We need the wheel that takes the drive from a servo's motor. It belongs permanently on a small brass pinion, which runs on a fixed pin. From z = -0.7 to 0.3, measured from the gearbox deck, that pinion is turned down to 3.1 mm diameter and still shows ten stub teeth, with roots at 2.3 mm.

The motor's pinion stands at 9 mm centres: 10 teeth, module 0.3, 25 degrees, shift +0.15, from z = -0.8 to 1.2. The reduction is 5:1.

The wheel turns in a round well of 16 mm diameter with its floor at z = -1. Round the pin, a boss of 3.4 mm diameter rises from the floor to z = -0.7 and carries the gear. Beside the motor's pinion, the wall of a turret stands in the well, 7.9 mm from the wheel's axis. Another gear passes over it at z = 0.6. Speed is 3,000 rpm, tooth force 2.5 N at stall, and torque 0.019 N m. It should run quietly with little grease. Yearly quantity is 50,000.

At 3,000 rpm the teeth slide fast but carry only 2.5 N, so low friction matters more than strength. Acetal runs quietly against brass and needs no glass fibre, which would wear the pinion.

I mould the wheel round the brass. The plastic fills the gaps between the ten stub teeth and is keyed by them: 19 N mm at 1.36 mm radius is 14 N, shared by ten keys about 0.4 x 1 mm, or under 4 MPa. A press fit would hold the 1 mm disc by friction alone, and acetal creeps.

The wheel has 50 teeth of module 0.3, shifted inward to suit the pinion. It is 15.5 mm across, which leaves about 0.25 mm to the well's wall and 0.16 mm to the turret's, and 1 mm thick, with 0.3 mm above, and below it 0.3 mm outside the boss.

Three gates round the insert fill the disc evenly and help it stay round. Their dimples, 0.3 mm deep, keep the scars off the well's floor.

CAD program (build123d, mm):

```python
"""First gear. The wheel, which is moulded round the stubs of its brass pinion."""

import math
from collections import namedtuple
from build123d import *

DRAFT = 0.6
Teeth = namedtuple("Teeth", "module count shift thinning addendum dedendum root", defaults=[0.25])
PRESSURE_ANGLE = 25
PINION_1 = PINION_2 = Teeth(0.3, 10, 0.15, 0.01, 1, 1.25)  # brass: on the motor, and in gear 1
WHEEL_1 = Teeth(0.3, 50, -0.15, 0.08, 0.95, 1.35)
WHEEL_1_Z = (-0.7, 0.3)
STUB_D = 3.1  # the teeth of gear 1's pinion are turned down to stubs, which key the wheel that is moulded round them
DIMPLE_D, DIMPLE_DEPTH, GATES = 1.4, 0.3, 3  # each moulded gear has its gates in a ring of dimples
GATE_R = {"first": 3.2, "second": 4.7, "third": 2.95, "output": 6.25}


def tan(degrees):
    return math.tan(math.radians(degrees))


def polar(radius, angle):
    return radius * math.cos(angle), radius * math.sin(angle)


def post(d, root, tip, draft=DRAFT):
    """A round boss or core pin, d across at height root, drafted toward height tip."""
    length = abs(tip - root)
    plane = Plane((0, 0, root), x_dir=(1, 0, 0), z_dir=(0, 0, tip - root))
    if not draft:
        return Solid.make_cylinder(d / 2, length, plane)
    return Solid.make_cone(d / 2, d / 2 - length * tan(draft), length, plane)


def tooth_outline(teeth, z, phase=0):
    """Involute teeth with round roots at height z; the first tooth stands phase pitches from +X."""
    module, count, shift, thinning, addendum, dedendum, root = teeth
    pitch_r, alpha, step = module * count / 2, math.radians(PRESSURE_ANGLE), 2 * math.pi / count
    base_r, tip_r, root_r = pitch_r * math.cos(alpha), pitch_r + module * (addendum + shift), pitch_r - module * (dedendum - shift)
    on_base = (math.pi / 2 + 2 * shift * math.tan(alpha) - thinning / module) / count + math.tan(alpha) - alpha
    foot, tip = (math.sqrt((r / base_r) ** 2 - 1) for r in (max(base_r, root_r + root * module), tip_r))
    parts = 4 if count < 30 else 2  # a flank is two arcs where it curves much, else one
    rolls = [math.sqrt(foot**2 + (tip**2 - foot**2) * (k / parts) ** 1.3) for k in range(parts + 1)]
    flank = [(base_r * math.hypot(1, roll), on_base - roll + math.atan(roll)) for roll in rolls]
    stations = [*[(r, -a) for r, a in flank], (tip_r, 0), *flank[::-1], (root_r, step / 2), (flank[0][0], step - flank[0][1])]
    edges = []
    for k in range(count):
        points = [(*polar(r, (k + phase) * step + a), z) for r, a in stations]
        edges += [Edge.make_three_point_arc(*points[i : i + 3]) for i in range(0, len(points) - 1, 2)]
    return Face(Wire(edges))


def gate_dimples(gear, z, way):
    """The dimples in a gear's face at height z, sunk along Z in that way (1 or -1), that keep the gates' scars under the face."""
    return [at * post(DIMPLE_D, z, z + way * DIMPLE_DEPTH, 10) for at in PolarLocations(GATE_R[gear], GATES).local_locations]


with BuildPart() as gear:
    with BuildSketch(Plane.XY.offset(WHEEL_1_Z[0])):
        add(tooth_outline(PINION_2, 0))
        Circle(STUB_D / 2, mode=Mode.INTERSECT)
    stubs = extrude(amount=WHEEL_1_Z[1] - WHEEL_1_Z[0], mode=Mode.PRIVATE)
    extrude(tooth_outline(WHEEL_1, WHEEL_1_Z[0], 0.5), WHEEL_1_Z[1] - WHEEL_1_Z[0])
    add([stubs, *gate_dimples("first", WHEEL_1_Z[0], 1)], mode=Mode.SUBTRACT)

result = gear.part
```
